Joins a manipulator's lift to its travelling boom; 30 a year. Datum: column-side face, on the column's centre line, level with the boom's centre; (y across, z up), mm.

- Lift blocks, column side: four, 60 x 98, at y ±70, z -170 and 140; M8 on 40 x 40.
- Boom blocks, other side: four, 78 x 44, at (±211, ±55); M5 on 36 x 32.
- Lift screw: 25 behind the face. Nuts of radius 30, z 137 to 195; housing above, four M8 at y ±43, z 206 and 229, with a 48 wide tongue reaching forward to z 240.
- Boom gearbox, column side: spigot 50 at (135, 6), four M6 on 100.
- Sensors, 12 across: (-176, 18), (215, 18); M4 14 and 36 below.
- Brackets: M6 at y -147, z -120 and 55; y -197 and -123, z 149 and 187. M5 at y -235 and -195, z -97. M4 at y -240 and -204, z 0.
- End buffers: M8 vertical at y ±70; M6 horizontal at z ±55.
- Leads cross to the boom side.
- Load: 1.4 kN, and 0.9 kN m in the y-z plane.

The large moment acts in the plate's own plane, where a flat plate is very stiff. One 20 mm S235 plate, 510 x 490, therefore does the job without ribs. The thickness also gives the M8 buffer threads enough metal in the edges.

It is laser-cut and drilled, then milled on both faces. The block seats are 2 mm deep. On each face one row of blocks lies against a shoulder, and the other has 1 mm of play, so it can follow its rail.

The nuts reach 5 mm past the column-side face, so a 68 x 115 window clears them. The housing's tongue comes out through it too, and can be greased from the front.

Lift-block screws go in from the boom side, sunk 9 mm. Boom-block screws go in from the column side. Leads cross through the upper two of four 36 mm eyes. The corners are cut off at a slant.

CAD program (CadQuery, mm):

```python
"""Saddle."""

import math
import cadquery as cq


def grid(across, along):
    return [(u, v) for u in across for v in along]


def corners(u, v):
    return grid((-u, u), (-v, v))


def circle(d, count, first=0):
    turns = [math.radians(first + 360 * k / count) for k in range(count)]
    return [(d / 2 * math.cos(a), d / 2 * math.sin(a)) for a in turns]


def shifted(pattern, *centres):
    return [(u + cu, v + cv) for cu, cv in centres for u, v in pattern]


def mirrored(half):
    """A whole outline from its half at positive u."""
    return [*half, *[(-u, v) for u, v in half[::-1]]]


PITCH = {3: 0.5, 4: 0.7, 5: 0.8, 6: 1, 8: 1.25, 10: 1.5, 12: 1.75, 16: 2}
CLEAR = {3: 3.4, 4: 4.5, 5: 5.5, 6: 6.6, 8: 9, 10: 11, 12: 13.5, 16: 17.5}
DRILL_POINT = 0.3  # height of a 118 degree point, in diameters
SEAT_DEPTH, SEAT_R, SEAT_PLAY = 2, 10, 1  # milled seats of rails and runner blocks: depth, corners, room on the side away from the shoulder
RAIL_30 = dict(w=28, h=26, pitch=80, screw=8, bore=14, deep=12, block_w=60, block_l=98, block_h=45, gap=6, holes=corners(20, 20), thread=10)
RAIL_20 = dict(w=20, h=17.5, pitch=60, screw=5, bore=9.5, deep=8.5, block_w=44, block_l=78, block_h=30, gap=4.6, holes=corners(18, 16), thread=6)
LIFT_BUFFER = (25, 20, 8, 12)
REACH_BUFFER = (16, 15, 6, 10)
BOOM_Z, SADDLE_W, SADDLE_Z = 2300, 510, (-220, 270)
LIFT_RAIL_Y = 70
LIFT_BLOCK_Z = (-170, 140)
COUNTERBORE_8, SPOT_FACE_5 = (15, 9), (10, 3)
NUT_Z = 195
NUT_H = 45
WING_SCREWS = grid((-43, 43), (11, 34))
SADDLE_T, SADDLE = 20, mirrored([(155, SADDLE_Z[0]), (SADDLE_W / 2, -115), (SADDLE_W / 2, 165), (160, SADDLE_Z[1])])
SADDLE_EYE, SADDLE_EYES = 36, grid((-140, 140), (-185, 230))
SADDLE_WINDOW = (68, 125, NUT_Z + NUT_H)
LIFT_BLOCK_SCREWS = shifted(RAIL_30["holes"], *grid((-LIFT_RAIL_Y, LIFT_RAIL_Y), LIFT_BLOCK_Z))
BOOM_RAIL_Z, BOOM_BLOCK_Y = 55, 211
BOOM_BLOCK_SCREWS = shifted(RAIL_20["holes"], *corners(BOOM_BLOCK_Y, BOOM_RAIL_Z))
LIFT_PAD_Y = (-LIFT_RAIL_Y - RAIL_30["block_w"] / 2, LIFT_RAIL_Y + RAIL_30["block_w"] / 2 + SEAT_PLAY)
LIFT_PADS = [(SADDLE_Z[0] - 3 * SEAT_R, -105), (SADDLE_Z[1] + 3 * SEAT_R, 70)]  # from beyond the edge inward
REACH_SWITCHES = [(-176, 18), (215, 18)]  # they look through the saddle from either side of the column
CAM_AT = (-125, 0)
CAM_SCREWS = [(-22, -120), (-22, 55)]
ARM_Y = -185
ARM_SCREWS = grid((-12, 62), (-46, -8))
HUB_AT = (-222, 0)
HUB_SCREWS = [(-18, 0), (18, 0)]
RACK_MODULE = 2
RACK_PITCH_Z = -14
PINION_TEETH = 20
REACH_AT = (135, RACK_PITCH_Z + RACK_MODULE * PINION_TEETH / 2)
REACH_SPIGOT = 50
REACH_SCREWS = circle(100, 4, 45)
TRAY_TOP = 15
CHAIN_R = 90
CHAIN_SCREW = 53
CHAIN_SCREW_W = 20
LIFT_CHAIN_Y, LIFT_CHAIN_Z, LIFT_CHAIN_LEGS = -215, 1355, (795, 185)
ARM_TOP = TRAY_TOP + 2 * CHAIN_R
HOME_SCREWS = [(-36, 0), (-14, 0)]
HOME_D = 12


def span(size, middle=0):
    return middle - size / 2, middle + size / 2


def block(x, y, z, radius=0):
    body = cq.Workplane("XY").box(abs(x[1] - x[0]), abs(y[1] - y[0]), abs(z[1] - z[0]))
    if radius:
        body = body.edges("|X").fillet(radius)
    return body.translate((sum(x) / 2, sum(y) / 2, sum(z) / 2))


def tap_blind(body, places, size, depth):
    core, bottom = round(size - PITCH[size], 1), depth + 2.5 * PITCH[size]
    tip = -bottom - DRILL_POINT * core
    profile = [(0, 0), (size / 2, 0), (size / 2, -depth), (core / 2, -depth), (core / 2, -bottom), (0.005, tip), (0, tip)]
    tool = cq.Workplane("XZ").polyline(profile).close().revolve(360, (0, 0, 0), (0, 1, 0)).val()
    for place in places:
        body = body.cut(tool.moved(cq.Location(place)))
    return body


def chain_screws(centre, level):
    return grid((centre - CHAIN_SCREW_W, centre + CHAIN_SCREW_W), [level])


def seat_lanes(width, apart):
    """Two milled lanes: in the first, rail or block lies against a shoulder; in the second it is free to follow."""
    return [(-apart - width / 2 - SEAT_PLAY, -apart + width / 2), span(width + 2 * SEAT_PLAY, apart)]


BOOM_PADS = seat_lanes(RAIL_20["block_w"], BOOM_RAIL_Z)
# places on the edges of the plate, each with its z pointing out of the metal
LIFT_BUFFERS = [
    cq.Plane(origin=(-SADDLE_T / 2, y, z), xDir=(1, 0, 0), normal=(0, 0, way))
    for way, z in zip((-1, 1), SADDLE_Z)
    for y in (LIFT_RAIL_Y, -LIFT_RAIL_Y)
]
REACH_BUFFERS = [
    cq.Plane(origin=(-SADDLE_T / 2, y, z), xDir=(1, 0, 0), normal=(0, way, 0))
    for way, y in zip((-1, 1), span(SADDLE_W))
    for z in (BOOM_RAIL_Z, -BOOM_RAIL_Z)
]

# the plate, drawn on its inner face
part = cq.Workplane("YZ").polyline(SADDLE).close().extrude(-SADDLE_T).edges("|X").fillet(10)
part = part.cut(block((-SADDLE_T, 0), span(SADDLE_WINDOW[0]), SADDLE_WINDOW[1:], 3))
part = part.pushPoints(SADDLE_EYES).hole(SADDLE_EYE)

# milled seats
for levels in LIFT_PADS:
    part = part.cut(block((-SEAT_DEPTH, 0), LIFT_PAD_Y, levels, SEAT_R))
for levels in BOOM_PADS:
    part = part.cut(block((-SADDLE_T, SEAT_DEPTH - SADDLE_T), span(SADDLE_W), levels))

# runner block screws: lift heads on the outer face, boom heads on the inner
head_d, head_depth = COUNTERBORE_8
heads = (
    cq.Workplane("YZ", origin=(-SADDLE_T, 0, 0))
    .pushPoints(LIFT_BLOCK_SCREWS)
    .circle(head_d / 2)
    .extrude(head_depth)
)
part = part.pushPoints(LIFT_BLOCK_SCREWS).hole(CLEAR[8]).cut(heads)
part = part.pushPoints(BOOM_BLOCK_SCREWS).cboreHole(CLEAR[5], *SPOT_FACE_5)

# through holes
part = part.pushPoints(shifted(WING_SCREWS, (0, NUT_Z))).hole(CLEAR[8])
part = part.pushPoints([REACH_AT]).hole(REACH_SPIGOT)
part = part.pushPoints(REACH_SWITCHES).hole(HOME_D + 1)
part = part.pushPoints(shifted([(v, u) for u, v in HOME_SCREWS], *REACH_SWITCHES) + shifted(HUB_SCREWS, HUB_AT)).hole(4)
part = part.pushPoints(shifted(CAM_SCREWS, CAM_AT) + shifted(ARM_SCREWS, (ARM_Y, ARM_TOP)) + shifted(REACH_SCREWS, REACH_AT)).hole(6)
part = part.pushPoints(chain_screws(LIFT_CHAIN_Y, LIFT_CHAIN_Z + LIFT_CHAIN_LEGS[0] + CHAIN_SCREW - BOOM_Z)).hole(5)

for places, (_, _, stud, length) in ((LIFT_BUFFERS, LIFT_BUFFER), (REACH_BUFFERS, REACH_BUFFER)):
    part = tap_blind(part, places, stud, length + 2)

result = part
```
